In a 10 kV switchgear cell, a conductor must lead earth-fault current of 20 kA for 1 s from a copper riser at the back to the earth terminal at the front. All its joints are M10 and lie in one upright plane, 57 mm in from the cell's side; measured from the cell's back and the floor, the riser's rear face is at 63 mm with bolts 515 and 545 mm up, the terminal's underside is 25.5 mm up with its bolt at 1045 mm, and the earthed tails of the cable's screens join on the way at 675 and 825 mm. The side rail's flange reaches 32 mm in from the cell's side, the air is that of an unheated brick substation, and one conductor a cell makes 400 a year.

One piece of flat copper with a single bend makes the whole run, so there is no joint between riser and terminal. It is bent from 25 x 5 mm bar to an inner radius of 6 mm, drilled, and tinned so that the bolted faces stay clean in damp air.

The full section carries 20 000 / 125 = 160 A/mm² for the second. An 11 mm hole leaves only 14 x 5 = 70 mm², or 286 A/mm² over a short length, so the holes for the screens' tails are the hot spots and need a short-circuit test.

The upright leg laps the riser with two bolts 30 mm apart, which also stop it from turning. The long leg runs under the terminal and ends 20 mm past its bolt. At 25 mm wide, the bar stays 12.5 mm clear of the side rail's flange.

The model, in build123d:

```python
"""Earth bar. The tails of the cable's screens are bolted to its long leg.

y runs from the cell's back, z up from the floor; x = 0 is the plane of the joints, 57 in from the cell's side.
"""

from math import atan2, cos, degrees, radians, sin
from build123d import *

def polar(radius, angle, centre=(0, 0)):
    return centre[0] + radius * cos(radians(angle)), centre[1] + radius * sin(radians(angle))


def heading(a, b):
    return degrees(atan2(b[1] - a[1], b[0] - a[0]))


def grid(us, vs):
    return [(u, v) for u in us for v in vs]


def both(*values):
    return [side * v for v in values for side in SIDES]


def added(a, b):
    return a[0] + b[0], a[1] + b[1]


DEPTH = 1100
HEIGHT = 2000
SIDES = (-1, 1)
T = 2  # body sheet, and its inner bend radius
CLEAR = {4: 4.5, 5: 5.5, 6: 6.6, 8: 9, 10: 11, 12: 13}
REAR_POST_D = 68
HAT_Z = (580, 855)
HAT_D = 37
HAT_ROW = 35
EARTH_BRACKETS_Y = (675, 825)
LINE_Y = REAR_POST_D + HAT_D
FRAME_T = 4
BAR_T = 8
BAR_R = 10
EARTH_BAR_W, EARTH_BAR_T, EARTH_BAR_R, EARTH_BAR_X, EARTH_BAR_Z = 25, 5, 6, -343, 23
EARTH_LAP_Z = (515, HAT_Z[0] - HAT_ROW)
EARTH_ROOF_Y = 108
EARTH_TERMINAL_W, EARTH_TERMINAL_Z, EARTH_TERMINAL_LAP = 40, 56, 1045  # it comes out through a slot, and takes the station's lug M12 on its own tinned face
BRAIDS = {"line": (-265, FRAME_T), "bus": (252, 0)}  # x, and y of the seat of the fixed end
CUT = Mode.SUBTRACT


def at_x(x):
    """Sketch plane for (y, z)."""
    return Plane.YZ.offset(x)


def onward(plane):
    """Features run from their plane along the positive axis."""
    return Vector(*map(abs, plane.z_dir))


def outline(plane, corners):
    """A closed outline through corners (u, v), or (u, v, radius) where they are rounded; a negative radius is a chamfer."""
    with BuildSketch(plane) as sketch:
        Polygon(*[c[:2] for c in corners], align=None)
        for corner in corners:
            if len(corner) == 3:
                (fillet if corner[2] > 0 else chamfer)(sketch.vertices().sort_by_distance((*corner[:2], 0))[0], abs(corner[2]))
    return sketch.sketch


def folded(path, t=T, radius=None):
    """Corners of the section of a folded strip, whose metal lies to the left of the path."""
    radius = radius or t
    ways = [heading(a, b) for a, b in zip(path, path[1:])]
    face, back = [path[0]], [polar(t, ways[0] + 90, path[0])]
    for corner, before, after in zip(path[1:], ways, ways[1:]):
        turn = (after - before + 180) % 360 - 180
        face.append((*corner, radius + t * (turn > 0)))
        back.append((*polar(t / cos(radians(turn / 2)), before + turn / 2 + 90, corner), radius + t * (turn < 0)))
    return [*face, path[-1], polar(t, ways[-1] + 90, path[-1]), *reversed(back)]


def bar_section(path, t=BAR_T, radius=BAR_R):
    """Corners of a bar that is bent along a centre line."""
    edge = [corner[:2] for corner in folded(path[::-1], t / 2)[len(path):]]
    return folded(edge, t, radius)


def prism(plane, corners, length, mode=Mode.ADD):
    extrude(outline(plane, corners), length, dir=onward(plane), mode=mode)


def prism_across(corners, half, mode=Mode.ADD):
    """A section in (y, z) from x = -half to half."""
    prism(at_x(-half), corners, 2 * half, mode)


EARTH_END, HALF_EARTH = EARTH_BAR_W / 2, EARTH_BAR_T / 2
RISER_Y = REAR_POST_D - HALF_EARTH
EARTH_FRONT = DEPTH + HALF_EARTH
STRAP_ENDS = (EARTH_BAR_X, REAR_POST_D + T + HALF_EARTH), (BRAIDS["line"][0], LINE_Y - HALF_EARTH)
EARTH_PATHS = {  # strap and cross bar lie across the cell
    "Earth bar": [(RISER_Y - EARTH_BAR_T, EARTH_LAP_Z[1] + EARTH_END), (RISER_Y - EARTH_BAR_T, EARTH_BAR_Z), (EARTH_TERMINAL_LAP + EARTH_TERMINAL_W / 2, EARTH_BAR_Z)],
    "Earth terminal": [*grid((EARTH_TERMINAL_LAP - EARTH_TERMINAL_W / 2, EARTH_FRONT), [EARTH_BAR_Z + EARTH_BAR_T]), (EARTH_FRONT, EARTH_TERMINAL_Z + EARTH_TERMINAL_W / 2)],
    "Earth riser": [(RISER_Y, EARTH_LAP_Z[0] - EARTH_END), (RISER_Y, HEIGHT - HALF_EARTH), (EARTH_ROOF_Y + EARTH_END, HEIGHT - HALF_EARTH)],
    "Earth strap": [added(end, (reach, 0)) for end, reaches in zip(STRAP_ENDS, ((-EARTH_END, 24), (-24, EARTH_END))) for reach in reaches],
    "Earth cross bar": grid(both(BRAIDS["bus"][0] + EARTH_END), [-T - HALF_EARTH]),
}


def earth_conductor(name, *drilled, wide=EARTH_BAR_W):
    """drilled: the number of a leg, and its holes."""
    path = EARTH_PATHS[name]
    with BuildPart() as bar:
        prism_across(bar_section(path, EARTH_BAR_T, EARTH_BAR_R), wide / 2)
        for leg, points in drilled:
            with Locations(*[Pos(0, *point) * Rot(X=heading(path[leg], path[leg + 1])) for point in points]):
                Cylinder(CLEAR[10] / 2, EARTH_BAR_T + 1, mode=CUT)
    return bar.part


result = earth_conductor("Earth bar", (0, grid([RISER_Y - EARTH_BAR_T], EARTH_LAP_Z)), (1, grid((*EARTH_BRACKETS_Y, EARTH_TERMINAL_LAP), [EARTH_BAR_Z])))
```
